Wires run through the hollow motor axle of a large joint, which spins at 3,030 rpm. They need a guard that turns slowly with the joint's output, and that also carries the output's magnet ring back to the encoder.

Measured from its front end, the guard is fixed in the output flange over the first 5 mm, in an 18.02 mm seat. A lip seal for 18 mm runs on it from 5.5 to 8.5 mm and holds back the gear's grease. An oil-filled bronze bush in the axle, 18 mm bore, steadies it from 93.15 to 97.15 mm. The magnet ring, 17.96 mm bore, sits from 101.45 to 106.15 mm, held by a set screw.

The axle's bore is 19 mm. The wires' plugs need a clear 13 mm, inside a nylon edge bush with a 0.5 mm wall. Load is only the drag of seal and bush. 4,500 a year.

There are 19 mm outside and about 14 mm inside to work with, so this is a thin plain tube: 17.92 mm outside, 16 mm bore, 106.15 mm long. With the edge bush in, 15 mm stay clear for the plugs, and the axle passes 0.54 mm away all round.

The surface is the real task. The seal's lip rubs at π × 0.018 × 50.5 = 2.9 m/s, and bare 304 would wear and gall. I start from drawn stainless tube, face it, grind the outside and hard chrome it by 10 µm.

One diameter runs from end to end, so grinding takes a single setting and the magnet ring slides on from the rear. It is ground under 18 mm to leave the bush its running play. The front end is glued into the flange, and the glue line lets the bush set the centre. Both ends are chamfered inside, so no edge cuts a wire as it is drawn through.

The part in FreeCAD (millimetres):

```python
"""Large wire tube.

z = 0 is where the joint's axis crosses that of its side port, 66.35 behind the tube's front end; +z runs to the rear.
"""

import FreeCAD as App
import Part
from FreeCAD import Vector

BREAK = 0.3  # broken edge

out = 65.35  # to the output's face
gear_length = 34
stack = 22
end_turns = 6
front_plate = 3
tube_r = 9  # wire tube

PEDESTAL = 4
PLATE = 5
PLATE_SPIGOT = 1.5
TUBE_WALL = 1
TUBE_SEAT = 5
TUBE_PLAY = 0.04
TUBE_END = 21

# levels along the axis
journal_r = tube_r - TUBE_PLAY
z_face = -out
z_gear = z_face + PEDESTAL
z_hat = z_gear + gear_length
z_shelf = z_hat + front_plate
z_stack = z_shelf + 1.5 + end_turns
z_stack_end = z_stack + stack
z_sleeve = z_stack_end + end_turns + 1.15 + PLATE_SPIGOT
z_plate = z_sleeve + PLATE
z_tube = z_gear - TUBE_SEAT


def corners(profile):
    """The points of a closed profile of (radius, z); the third number chamfers that corner."""
    points = []
    for before, (r, z, edge), after in zip([profile[-1]] + profile, profile, profile[1:] + [profile[0]]):
        corner = Vector(r, 0, z)
        for other in (before, after):
            step = (Vector(other[0], 0, other[1]) - corner).normalize() * edge
            points.append(corner + step)
    return points


def wire_tube_profile():
    """Drawn tube, ground outside and hard chromed for bush and seal. It keeps the wires off the axle and brings the output's angle back to the encoder."""
    bore, seat, end = tube_r - TUBE_WALL, journal_r, z_plate + TUBE_END
    return [(bore, z_tube, 0.2), (seat, z_tube, BREAK), (seat, end, BREAK), (bore, end, 0.4)]


points = corners(wire_tube_profile())
half_section = Part.Face(Part.makePolygon(points + [points[0]]))

result = half_section.revolve(Vector(0, 0, 0), Vector(0, 0, 1), 360)
Part.show(result)
```
